Three handle rods and one feed shaft meet in this part, on the side of a drill press.

Measure from the face next to the housing. The shaft's end is 13.95 mm thick and reaches 21.3 mm in, with a 4 mm pin across it at 11.3 mm that must stay put. The housing's bore is 22 mm with its mouth chamfered to 22.6 mm; the part has to bear on the rim round it and so keep the shaft from sliding inward. The rods are 8 mm, threaded M8, 120 degrees apart, and lean 23.5 degrees away from the housing. Their axes meet on the shaft's axis at 35.3 mm, and each rod starts 3 mm from that point.

The handles pass on up to 7 N m. We need 5,000 a year.

This is mostly holes: one socket, one cross hole and three slanting threads. Free-cutting steel turns and taps quickly, and 7 N m is little for a solid 24 mm bar. That diameter also leaves a narrow ring to bear on the housing outside the 22.6 mm chamfer.

The outer end is turned to a cone with the same 23.5 degrees as the rods' lean. Each rod then enters square to the surface, so the drill doesn't wander, and the thread is as deep toward the housing as away from it. At its other two sides, where the cone curves away, it is 0.7 mm shallower. The rods get 8.4 mm of thread, about one diameter.

The socket is 14 mm and goes 2 mm deeper than the shaft's end, so the cross holes line up without the shaft bottoming. The pin's hole is reamed 0.02 mm under size and grips the pin. Overall the hub is 46.3 mm long.

The part in FreeCAD (millimetres):

```python
"""Feed hub."""

import FreeCAD as App
import Part
from FreeCAD import Vector
from math import cos, radians, sin, tan

Y = Vector(0, 1, 0)
Z = Vector(0, 0, 1)
PIN_GRIP = 0.02  # holes reamed under size for dowels
TAPS = {3: (0.5, 2.5), 4: (0.7, 3.3), 5: (0.8, 4.2), 6: (1, 5), 8: (1.25, 6.8), 10: (1.5, 8.5), 12: (1.75, 10.2)}  # pitch, tap drill
PINION_END_D = 14
HUB_PIN_D = 4
HUB_Y = 36.7
HUB_END_Y = 83
HUB_D = 24
HUB_PIN_Y = 48
HUB_STUB_Y = 58
SPOKE_Y, SPOKE_CONE, SPOKE_ANGLES, SPOKE_THREAD, HUB_CONE_H = 72, 23.5, (41, 161, 281), 12.5, 10
SPOKE_D = 8


def polar(radius, angle):
    return radius * cos(radians(angle)), radius * sin(radians(angle))


def tapped(at, way, d, depth):
    """A blind thread, with the tap drill's end under it."""
    pitch, core = TAPS[d]
    drilled = depth + 1.6 * pitch
    thread = Part.makeCylinder(d / 2, depth, at, way)
    drill = Part.makeCylinder(core / 2, drilled, at, way)
    point = Part.makeCone(core / 2, 0, core / 2 * tan(radians(20)), at + way * drilled, way)
    return thread.multiFuse([drill, point]).removeSplitter()


HUB_LENGTH = HUB_END_Y - HUB_Y
HUB_SOCKET = HUB_STUB_Y - HUB_Y + 2
HUB_WAYS = [Vector(*polar(cos(radians(SPOKE_CONE)), angle), sin(radians(SPOKE_CONE))) for angle in SPOKE_ANGLES]
HUB_CONE_R = HUB_D / 2 * cos(radians(SPOKE_CONE)) + (HUB_END_Y - HUB_CONE_H - SPOKE_Y) * sin(radians(SPOKE_CONE))
HUB_HOLES = [(Z * (SPOKE_Y - HUB_Y) + way * HUB_CONE_R, way * -1) for way in HUB_WAYS]  # mouth, way in


def feed_hub_skin():
    """From the end face over the cone on which the rods stand."""
    r = HUB_D / 2
    shoulder = HUB_LENGTH - HUB_CONE_H
    cone = Part.makeCone(r, r - HUB_CONE_H * tan(radians(SPOKE_CONE)), HUB_CONE_H, Vector(0, 0, shoulder))
    skin = Part.makeCylinder(r, shoulder).fuse(cone).removeSplitter()
    rim = [e for e in skin.Edges if e.BoundBox.ZMin > HUB_LENGTH - 0.01]
    return skin.makeFillet(1, rim)


socket, drill = PINION_END_D / 2, (PINION_END_D - 0.5) / 2
hub = feed_hub_skin()
hub = hub.cut(Part.makeCylinder(socket, HUB_SOCKET))
hub = hub.cut(Part.makeCone(socket + 0.5, socket, 0.5))
hub = hub.cut(Part.makeCone(drill, 0, drill * tan(radians(20)), Vector(0, 0, HUB_SOCKET)))
hub = hub.cut(Part.makeCylinder((HUB_PIN_D - PIN_GRIP) / 2, 2 * HUB_D, Vector(0, -HUB_D, HUB_PIN_Y - HUB_Y), Y))
for mouth, way in HUB_HOLES:
    hub = hub.cut(tapped(mouth - way, way, SPOKE_D, SPOKE_THREAD + 1))

result = hub.removeSplitter()
Part.show(result)
```
